- Street-side frame of a letterbox plate. It carries a sprung flap and the inner of two telescoping sleeves.
- Datum: middle of its back face. The flap hides 300 x 70 mm.
- Hall sleeve: bore 253.3 x 39.3 mm at its mouth, which sits 0 to 40.3 mm behind the datum. Brushes start 44.2 mm behind it. Mail needs 229 x 30 mm.
- Hinge axis: 31 mm up, 8.8 mm forward. Flap ends at ±142.5 mm, cap cheeks at ±148.3; heat and tolerances move the ends up to 0.77 mm out, the cheeks 0.89 mm in.
- Hinge pins: 6.2 mm hexagons, kept from turning. A spring leg enters with each, reaching 4 mm below the axis.
- Shut flap's back: 9.8 mm forward.
- Nuts at ±137.5 mm: 8.8 mm hexagon necks, heads 12.6 x 2.8 mm, under 15.4 mm welded ABS covers.
- Seal round the opening: foot 1.7 mm thick, 4 mm deep.
- 40 N at each pin; rain and sun; 100,000 a year.

Rain, sun and welded ABS covers point to a UV-stabilised ABS, injection moulded along the sleeve. Two side cores form the hinge holes.

The sleeve is 44 mm long, so 3.7 mm still overlap when the hall sleeve is 40.3 mm away. It is 252.7 x 38.7 mm at its root, 0.3 mm a side inside the other's mouth. Its bore has 1 degree of draft, so the floor drains to the street, and it narrows to 247 x 33 mm.

Each hinge lug is 4 mm wide. That leaves 0.8 mm to the flap and 1.0 mm to the cap's cheek for heat and tolerances. Its hexagon hole is 6.4 mm across flats, with a slot below for the spring's leg.

Two ribs 6.8 mm high meet the flap's back, so the end caps take no slam. A rim holds the seal's foot in a groove 1.4 to 1.5 mm wide, a squeeze of at least 0.2 mm. Hexagon holes in the 3 mm plate key the nuts, and round sockets take their heads.

The part in FreeCAD (millimetres):

```python
"""Outer frame. Carries the male sleeve, so that the joint steps down and away from post and rain."""

from math import cos, radians, sin, sqrt, tan
import FreeCAD as App
import Part
from FreeCAD import Vector

LENGTH, HEIGHT = 300, 70
DOOR_MIN = 40
DRAFT = 0.5
PLAY = 0.2  # of the slip fits
ROOT_R = 0.6
FLAP_L = 285
KNUCKLE_R = 5
CHEEK_T = 1.7
FLAP_BACK = 1
PLATE_H, PLATE_T, PLATE_R = 66, 3, 1
SLOT_Z = 34  # middle of plate and slot, above the flap's bottom edge
FLAP_GAP = 0.8
LUG_GAP, CHEEK_GAP = 0.8, 1  # take the sawing and moulding tolerances, and the frame's shrinking in frost and growth in sun
LUG_DROP, CHIN_ANGLE, LEG_SLOT_W, LEG_SLOT_DROP = 6.3, 30, 2.7, 4.7  # the spring's leg goes in through a slot in the lug
STOP_L, STOP_T, STOP_X, STOP_Z = 8, 1.6, 137, -28.5  # ribs on which the shut flap lands
SLEEVE_L, SLEEVE_H, SLEEVE_R = 258, 44, 6  # outside of the female sleeve, for a 260 x 46 door cut-out with an 11 hole at each fixing
FIXING_CENTRES = 275
WALL, SLEEVE_PLAY, MALE_L = 2, 0.3, 44
FALL = 1  # draft of the male sleeve's bore, whose floor drains to the street
RIM_H, RIM_WALL, GROOVE_W = 5, 1.3, 1.4  # grooved rim round the outer opening
SOCKET_D = 15.4
SOCKET_H = 3.8
GASKET_T = 2
SQUEEZE_MAX = 0.4
NUT_D = 8.8
NUT_HEAD_D = 12.6
PIN_AF = 6.2
SLOPE = tan(radians(DRAFT))
FLAP_DROP = HEIGHT - KNUCKLE_R
HINGE_Y, HINGE_Z = -(PLATE_T + FLAP_GAP + KNUCKLE_R), FLAP_DROP - SLOT_Z
STOP_H = FLAP_GAP + KNUCKLE_R + FLAP_BACK
CAP_W = (LENGTH - FLAP_L) / 2
CAP_ROOM = CAP_W - CHEEK_T
LUG_X, LUG_W = FLAP_L / 2 + LUG_GAP, CAP_ROOM - LUG_GAP - CHEEK_GAP
SPAN = DOOR_MIN + GASKET_T * (1 - SQUEEZE_MAX)  # between the frames' backs, pushed right home
MALE_INSET = WALL + SPAN * SLOPE + SLEEVE_PLAY
GROOVE_INSET = MALE_INSET + WALL - RIM_WALL - GROOVE_W / 2  # its middle line
FIXINGS = [Vector(side * FIXING_CENTRES / 2, 0, 0) for side in (-1, 1)]
OUTWARD = Vector(0, -1, 0)


def rounded_rectangle(length, height, radius, y):
    u, v = length / 2 - radius, height / 2 - radius
    arcs = [
        [
            Vector(x + radius * cos(radians(a)), y, z + radius * sin(radians(a)))
            for a in (start, start + 45, start + 90)
        ]
        for x, z, start in ((u, v, 0), (-u, v, 90), (-u, -v, 180), (u, -v, 270))
    ]
    edges = []
    for i in range(4):
        edges.append(Part.LineSegment(arcs[i - 1][2], arcs[i][0]).toShape())
        edges.append(Part.Arc(*arcs[i]).toShape())
    return Part.Wire(edges)


def sleeve_outline(inset, y):
    """The female sleeve's outside, less inset all round."""
    return rounded_rectangle(SLEEVE_L - 2 * inset, SLEEVE_H - 2 * inset, SLEEVE_R - inset, y)


def sleeve_block(inset, front, back, draft=DRAFT):
    """A drafted block that reaches to front and back of a frame's back face, where it is the sleeve's outline less inset."""
    slope = tan(radians(draft))
    ends = [sleeve_outline(inset + y * slope, y) for y in (-front, back)]
    return Part.makeLoft(ends, True, True)


def rim_block(inset, slope):
    """A block as high as the rim, on the plate's face, where it is the sleeve's outline less inset."""
    ends = [sleeve_outline(inset + h * slope, -PLATE_T - h) for h in (0, RIM_H)]
    return Part.makeLoft(ends, True, True)


def hexagon(across_flats):
    radius = across_flats / 2 / cos(radians(30))
    return [(radius * cos(radians(a)), radius * sin(radians(a))) for a in range(30, 420, 60)]


def hinge_point(u, v):
    """A point in the middle plane, u behind and v above the hinge's axis."""
    return Vector(0, HINGE_Y + u, HINGE_Z + v)


def lug_wedge():
    """The drafted slab in which the right hinge lug stands."""
    depth = FLAP_GAP + 2 * KNUCKLE_R + LUG_GAP
    bottom = HINGE_Z - HEIGHT / 2
    corners = [
        Vector(LUG_X, -PLATE_T, bottom),
        Vector(LUG_X + LUG_W, -PLATE_T, bottom),
        Vector(LUG_X + LUG_W - depth * SLOPE, -PLATE_T - depth, bottom),
        Vector(LUG_X + depth * SLOPE, -PLATE_T - depth, bottom),
    ]
    return Part.Face(Part.makePolygon(corners + corners[:1])).extrude(Vector(0, 0, HEIGHT))


def lug_hole():
    """A hexagon for the hinge pin's head, and the slot through which its spring's leg goes in."""
    leg_slot = Part.makeBox(
        LENGTH / 2,
        LEG_SLOT_W,
        LEG_SLOT_DROP,
        hinge_point((PIN_AF + PLAY) / 2 - LEG_SLOT_W, -LEG_SLOT_DROP),
    )
    leg_slot = leg_slot.makeFillet(ROOT_R, [e for e in leg_slot.Edges if e.Length > LENGTH / 4])
    outline = Part.makePolygon([hinge_point(u, v) for u, v in hexagon(PIN_AF + PLAY)])
    return Part.Face(outline).extrude(Vector(LENGTH / 2, 0, 0)).fuse(leg_slot).removeSplitter()


def stop_outline(x, inset, y):
    r = STOP_T / 2 - inset
    u = (STOP_L - STOP_T) / 2
    top, bottom = STOP_Z + r, STOP_Z - r
    return Part.Wire([
        Part.LineSegment(Vector(x - u, y, bottom), Vector(x + u, y, bottom)).toShape(),
        Part.Arc(Vector(x + u, y, bottom), Vector(x + u + r, y, STOP_Z), Vector(x + u, y, top)).toShape(),
        Part.LineSegment(Vector(x + u, y, top), Vector(x - u, y, top)).toShape(),
        Part.Arc(Vector(x - u, y, top), Vector(x - u - r, y, STOP_Z), Vector(x - u, y, bottom)).toShape(),
    ])


def frame_with_sleeve(inset, depth):
    """Plate, hinge lugs, flap stops and a sleeve, still solid. Origin: middle of the back face."""
    reach, top = KNUCKLE_R + FLAP_GAP, PLATE_H / 2 - HINGE_Z
    chin = (-KNUCKLE_R * sin(radians(CHIN_ANGLE)), -KNUCKLE_R * cos(radians(CHIN_ANGLE)))
    heel = (chin[0] + (LUG_DROP + chin[1]) / tan(radians(CHIN_ANGLE)), -LUG_DROP)
    brow = hinge_point(sqrt(KNUCKLE_R**2 - top**2), top)
    straight = Part.makePolygon([
        hinge_point(*chin),
        hinge_point(*heel),
        hinge_point(reach, -LUG_DROP - reach * SLOPE),
        hinge_point(reach, top),
        brow,
    ])
    knuckle = Part.Arc(brow, hinge_point(-KNUCKLE_R, 0), hinge_point(*chin)).toShape()
    lug = (
        Part.Face(Part.Wire(straight.Edges + [knuckle]))
        .extrude(Vector(LENGTH / 2, 0, 0))
        .cut(lug_hole())
        .common(lug_wedge())
    )
    stops = [
        Part.makeLoft(
            [stop_outline(x, 0, -PLATE_T), stop_outline(x, STOP_H * SLOPE, -PLATE_T - STOP_H)],
            True,
            True,
        )
        for x in (-STOP_X, STOP_X)
    ]
    taper = PLATE_T * tan(radians(2 * DRAFT))
    plate = Part.makeLoft(
        [
            rounded_rectangle(LENGTH, PLATE_H, PLATE_R, -PLATE_T),
            rounded_rectangle(LENGTH - 2 * taper, PLATE_H - 2 * taper, PLATE_R - taper, 0),
        ],
        True,
        True,
    )
    mirrored_lug = lug.mirror(Vector(0, 0, 0), Vector(1, 0, 0))
    plate = plate.multiFuse([lug, mirrored_lug] + stops + [sleeve_block(inset, 0, depth)]).removeSplitter()
    # all edges near the plate's faces, save the plate's own outline
    x, z = LENGTH / 2 - PLATE_R, PLATE_H / 2 - PLATE_R
    roots = App.BoundBox(-x, -PLATE_T - ROOT_R, -z, x, ROOT_R, z)
    return plate.makeFillet(ROOT_R, [e for e in plate.Edges if roots.isInside(e.CenterOfMass)])


# rim round the opening
rim = rim_block(GROOVE_INSET - GROOVE_W / 2 - RIM_WALL, SLOPE)
# groove for the flap seal
groove = rim_block(GROOVE_INSET - GROOVE_W / 2, -SLOPE).cut(rim_block(GROOVE_INSET + GROOVE_W / 2, SLOPE))

frame = (
    frame_with_sleeve(MALE_INSET, MALE_L)
    .fuse(rim)
    .cut(groove)
    .cut(sleeve_block(MALE_INSET + WALL, PLATE_T + RIM_H, MALE_L, FALL))
)

for fixing in FIXINGS:
    base = fixing + Vector(0, -PLATE_T, 0)
    # sockets for the heads of the sleeve nuts
    socket = Part.makeCone(SOCKET_D / 2, SOCKET_D / 2 - SOCKET_H * SLOPE, SOCKET_H, base, OUTWARD)
    head_r = (NUT_HEAD_D + PLAY) / 2
    nut_head = Part.makeCone(head_r, head_r + SOCKET_H * SLOPE, SOCKET_H, base, OUTWARD)
    # the sleeve nuts are keyed in these
    key_outline = Part.makePolygon([fixing + Vector(u, 0, v) for u, v in hexagon(NUT_D + PLAY)])
    nut_key = Part.Face(key_outline).extrude(Vector(0, -PLATE_T, 0))
    frame = frame.fuse(socket).cut(nut_head).cut(nut_key)

result = frame.removeSplitter()
Part.show(result)
```
